The back of a benchtop machine's base, 650 wide and from 15 to 133 above the bench, must be closed and must carry the connections; 200 a year, indoors, earthed. From the middle and the bench (x to the right seen from the front), M5 threads in the base lie at x ±306.5, heights 52 and 98. At height 68 come a C14 inlet (27.5 x 31.5, screws 38 apart) at x 240, a 60 mm fan at -110 and a 12 mm socket at -230, with an M4 earth stud at (170, 60) and a conduit clip at (-15, 70), its M3 screws 40 apart on a 45 degree line. Two deck panels, underside at 131.5, slide out backward over x 150.5 to 302.4 on either side, and their flanges need M4 threads at x ±186.5 and ±266.5, height 98.

All of this lies in one plane, so a flat blank does it: 1.5 mm DC01, cut by laser in one go with every opening. Steel of this thickness takes a pressed earth stud and clinch nuts, which give the clip and the deck flanges firm threads that the bare sheet could not. They are pressed into the bare steel, and only then is the panel powder coated, with all threads and the stud's seat masked: a coat in the holes would make them too tight and spoil the earth.

The fan's guard is cut into the sheet as seven slots 4 wide inside a 56 mm circle, so no separate grille is fitted. The socket's hole is 0.3 over size.

The upper edge is lowered by 3 over a width of 156 on each side. The deck panels then slide out with 1.5 of air beneath them, while the middle stays at full height and covers the end of the fixed deck. Four M5 screws at the ends hold the panel.

CAD program (CadQuery, mm):

```python
"""Rear panel."""

import math
import cadquery as cq

BOTH = (-1, 1)
CLEARANCE = {3: 3.4, 4: 4.5, 5: 5.5, 6: 6.6, 8: 9}
CLINCH = {3: (4.2, 6.3, 1.5), 4: (5.4, 7.9, 2)}  # shank, body, height


def square(dx, dy, x=0, y=0):
    """The corners of a hole pattern dx by dy."""
    return [(x + i * dx / 2, y + j * dy / 2) for i in BOTH for j in BOTH]


SHEET = 1.5
FOOT_H = 15
BASE_W = 650
SIDE_REAR = 390
SIDE_W = 25
SIDE_X = BASE_W / 2 - SIDE_W
SIDE_PORTS = [(6.5, 52), (6.5, 98)]
DECK_TOP = 133
GROOVE_DEPTH = 3
DECK_PLAY = 0.6
DECK_SEAM, DECK_GAP, DECK_REACH = 150, 0.5, GROOVE_DEPTH - DECK_PLAY  # beyond each seam a panel slides out to the rear
DECK_PANEL_W = SIDE_X + DECK_REACH - DECK_SEAM - DECK_GAP
DECK_PANELS_AT = [hand * (DECK_SEAM + DECK_GAP + DECK_PANEL_W / 2) for hand in BOTH]
DECK_FLANGE_Z = 90
DECK_SCREWS = [(at + x, DECK_FLANGE_Z + 8) for at in DECK_PANELS_AT for x in (-40, 40)]
REAR_SCREWS = [(hand * (SIDE_X + x), z) for hand in BOTH for x, z in SIDE_PORTS]
SOCKET_D = 12
PANEL_PLAY = 0.3

# Places on the rear wall, as x and z
INLET_AT, FAN_AT, LINK_AT = ((x, 68) for x in (240, -110, -230))
REAR_EARTH_AT = (170, 60)
INLET_CUT = (27.5, 31.5)  # IEC 60320 C14 inlet with fuse drawer
INLET_SCREWS = [(INLET_AT[0] + x, INLET_AT[1]) for x in (-19, 19)]
CLIP_SPAN = 40
REAR_CLIP_AT = (-15, 70)
CLIP_REACH = CLIP_SPAN / 2 * math.sqrt(0.5)  # the clip leans at 45 degrees
REAR_CLIP_NUTS = [(REAR_CLIP_AT[0] - s * CLIP_REACH, REAR_CLIP_AT[1] + s * CLIP_REACH) for s in BOTH]
FAN_SCREWS = square(50, 50, *FAN_AT)

# The outer face of the wall: x across, y up, extruding inward
wall = cq.Workplane("XZ", origin=(0, SIDE_REAR + SHEET, 0))


def pad(length, width, r, x, z):
    """A rectangle with round corners, as thick as the sheet."""
    return wall.center(x, z).rect(length, width).extrude(SHEET).edges("|Y").fillet(r)


def holes(points, d):
    return wall.pushPoints(points).circle(d / 2).extrude(SHEET)


rear = (
    pad(BASE_W, DECK_TOP - FOOT_H, 3, 0, (DECK_TOP + FOOT_H) / 2)
    .cut(holes(REAR_SCREWS, CLEARANCE[5]))
    .cut(pad(*INLET_CUT, 1, *INLET_AT))
    .cut(holes(INLET_SCREWS, CLEARANCE[3]))
    .cut(holes(FAN_SCREWS, CLEARANCE[4]))
    .cut(holes([REAR_EARTH_AT], 4))
    .cut(holes([LINK_AT], SOCKET_D + PANEL_PLAY))
    .cut(holes(REAR_CLIP_NUTS, CLINCH[3][0]))
    .cut(holes(DECK_SCREWS, CLINCH[4][0]))
)

# Fan grille
for k in range(-3, 4):
    length = 2 * round(math.sqrt(27 ** 2 - (7 * k) ** 2))
    rear = rear.cut(wall.center(FAN_AT[0], FAN_AT[1] + 7 * k).slot2D(length, 4).extrude(SHEET))

for x in DECK_PANELS_AT:  # the panels slide out over these notches
    rear = rear.cut(pad(DECK_PANEL_W + 4, 4 * SHEET, 1, x, DECK_TOP))

result = rear
```
